- Needed: 150 a year, to hold the outer ring of a crossed-roller bearing down in an aluminium housing.
- Heights are in mm from the housing's mounting face; everything is concentric.
- Bearing ring: 146 outside diameter, top face at z 13.5. Press it only outside 142 diameter.
- Housing: flat annular face at z 12, from about 147 to 158 diameter. Eighteen M3 screws come up through it on a 152 circle and end near z 16.
- A table turns around and above: walls at 133.5 and 159.6 diameter, ceiling at z 17. Nothing may touch it.
- Total force on the ring: about 10 kN, kept as the housing warms.

The ring needs ten kilonewtons, and the eighteen screws must pull more than twice that, about 1,300 N each. They sit between the ring and the clamp's outer edge, so the clamp works as a lever and the housing face takes the rest. The ring stands 1.5 mm above that face. I give the clamp a step of 1.45, so it lands on the ring first and the screws draw the last 0.05 shut. The step is faced to suit each measured ring.

It is turned from 6061-T6 tube, the same metal family as the housing, so both grow alike as they warm. The bore is 142 and the outside 158, which leaves 0.8 mm to the turning wall. A 146.1 pilot centres it on the proud ring. The lip over the ring is 3 mm thick and its top is at z 16.5, half a millimetre under the table.

The screws come from below, so the clamp itself is tapped, right through. Each screw engages almost 4 mm.

CAD program (build123d, mm):

```python
"""Outer clamp, right way up. Its z 0 is the flange's underside, 12.05 above the housing's mounting face when the clamp lands on the ring."""

from math import cos, radians, sin
from build123d import *

EDGE = 0.3
BEARING_OUT_R = 73
SHOULDER_OUT_R = 71
PROUD = 1.5  # the outer ring stands so far out of its seat, as the pilot for its clamp
NIP = 0.05  # each clamp is faced to suit its measured ring: it lands on the ring, and its screws draw this gap shut
CLAMP_THREAD, CLAMP_SCREWS = 3, 18  # at 0.7 N m they press the ring with 10 kN
OUTER_SCREW_R = 76
OUTER_LIP_T = 3
PILOT_PLAY = 0.05
BOSS_R = 79


def polar(r, angle):
    return r * cos(radians(angle)), r * sin(radians(angle))


def angles(count, start=0):
    return [start + 360 * k / count for k in range(count)]


def bolt_circle(r, count, start=0):
    return [polar(r, a) for a in angles(count, start)]


OUTER_HOLES = bolt_circle(OUTER_SCREW_R, CLAMP_SCREWS, 180 / CLAMP_SCREWS)


def at(points, z):
    return Locations([(x, y, z) for x, y in points])


def turned(profile):
    """A half section (radius, height), ready to revolve about Z."""
    with BuildSketch(Plane.XZ) as section:
        with BuildLine():
            Polyline(profile, close=True)
        make_face()
    return section.sketch


OUTER_CLAMP_STEP, OUTER_PILOT_R = PROUD - NIP, BEARING_OUT_R + PILOT_PLAY
OUTER_CLAMP_T = OUTER_CLAMP_STEP + OUTER_LIP_T
OUTER_CLAMP_FACE = [  # from the flange inward: pilot, clamping shoulder
    (OUTER_PILOT_R + EDGE, 0), (OUTER_PILOT_R, EDGE), (OUTER_PILOT_R, OUTER_CLAMP_STEP), (SHOULDER_OUT_R, OUTER_CLAMP_STEP)]

with BuildPart() as clamp:
    revolve(turned(OUTER_CLAMP_FACE + [(SHOULDER_OUT_R, OUTER_CLAMP_T), (BOSS_R, OUTER_CLAMP_T), (BOSS_R, EDGE), (BOSS_R - EDGE, 0)]), Axis.Z)
    with at(OUTER_HOLES, OUTER_CLAMP_T):
        Hole(CLAMP_THREAD / 2)

result = clamp.part
```
